- Holds the two bearings in which a robot's neck turns.
- Datum: top of the shoulder plate, on the neck's axis.
- Plate: 6 thick, hole 47.3, M4 threads on radius 31 at 25, 155, 205 and 335 degrees.
- Bearings: 30 × 42 × 7. The lower one's foot is at −3, the upper one's top at 71. The sleeve inside is a press fit in the upper bearing only, and enters from above with it.
- On top, at 71, sits a light cover with M3 screws on radius 24 at 45, 135, 225 and 315 degrees.
- Room: a motor on the plate leaves 35.5 from the axis at 90 degrees.
- Load: 35 N sideways at the head's crown, 344 up, so 179 N on the upper bearing and 144 N on the lower.
- 300 a year.

Two bearings far apart keep the neck steady, and both seats must lie on one axis. A single round body does that, turned from aluminium tube, 74 mm long with a seat at each end.

Each bearing may be pressed by one ring only, or the two fight each other. The upper one is already tight on the sleeve, so its seat here is 42.02 mm and lets it slide in with the sleeve. The lower one is loose on the sleeve, so its seat is 41.99 mm and grips. Between them the bore is 38 mm, which leaves a 2 mm shoulder behind each outer ring.

A 47 mm spigot, 3 mm long, centres the housing in the plate. The flange above it is 70 mm across and 6 mm thick, which clears the motor by 0.5 mm and takes the four M4 screws. The body is 54 mm across: its 6 mm wall at the top has room for M3 threads, 7 mm deep, and the screw heads below still pass beside it.

CAD program (FreeCAD, mm):

```python
"""Neck housing. Z = 0 is its foot, 3 below the top of the shoulder plate; MAST_TOP, SHOULDER_TOP, NECK_FOOT and NECK_TOP are heights above the floor."""

import math
import FreeCAD as App
import Part
from FreeCAD import Vector


def polar(radius, degrees):
    return radius * math.cos(math.radians(degrees)), radius * math.sin(math.radians(degrees))


EDGE = 0.5  # lead-in chamfers
CLEAR = {3: 3.4, 4: 4.5, 5: 5.5, 6: 6.6}  # ISO 273 medium
PITCH = {3: 0.5, 4: 0.7, 5: 0.8, 6: 1}
BEARING_PRESS = 0.01
MAST_TOP = 1050
SHOULDER_T = 6
SHOULDER_TOP = MAST_TOP + SHOULDER_T
NECK_BEARING, NECK_D, NECK_FLANGE, NECK_SPIGOT, NECK_TOP = (30, 42, 7), 54, 70, 47, 1127  # 6806
NECK_FOOT = SHOULDER_TOP - 3
NECK_SCREWS = [polar(31, a) for a in (25, 155, 205, 335)]
DISH_SCREWS = [polar(24, a) for a in (45, 135, 225, 315)]


def drilled(shape, top, spots, d, depth):
    return shape.cut([Part.makeCylinder(d / 2, depth, Vector(x, y, top - depth)) for x, y in spots])


def tapped(shape, top, spots, size, depth):
    """Blind threads; the tap drill goes three pitches deeper."""
    shape = drilled(shape, top, spots, size, depth)
    return drilled(shape, top, spots, size - PITCH[size], depth + 3 * PITCH[size])


def turned(profile, bore):
    """A round piece along Z from its outline and its bore, both (diameter, z) from the foot up."""
    points = [Vector(d / 2, 0, z) for d, z in [*profile, *bore[::-1]]]
    face = Part.Face(Part.makePolygon(points + points[:1]))
    return face.revolve(Vector(0, 0, 0), Vector(0, 0, 1), 360)


def step(d, z0, z1, start=0, end=0):
    """One diameter of a turned outline, with its chamfers; negative ones open a bore."""
    foot = [(d - 2 * start, z0), (d, z0 + abs(start))] if start else [(d, z0)]
    return foot + ([(d, z1 - abs(end)), (d - 2 * end, z1)] if end else [(d, z1)])


NECK_LENGTH, NECK_RIM = NECK_TOP - NECK_FOOT, SHOULDER_TOP + 6 - NECK_FOOT
NECK_HOUSING = step(NECK_SPIGOT, 0, 3, EDGE) + step(NECK_FLANGE, 3, NECK_RIM, EDGE, EDGE) + step(NECK_D, NECK_RIM, NECK_LENGTH, 0, EDGE)
NECK_SEAT_D = NECK_BEARING[1] - BEARING_PRESS
NECK_BORE = (step(NECK_SEAT_D, 0, NECK_BEARING[2], -EDGE) + step(38, NECK_BEARING[2], NECK_LENGTH - NECK_BEARING[2])
             + step(NECK_BEARING[1] + 0.02, NECK_LENGTH - NECK_BEARING[2], NECK_LENGTH, 0, -EDGE))

housing = turned(NECK_HOUSING, NECK_BORE)
housing = drilled(housing, NECK_RIM, NECK_SCREWS, CLEAR[4], NECK_RIM)
housing = tapped(housing, NECK_LENGTH, DISH_SCREWS, 3, 7)

result = housing
Part.show(result)
```
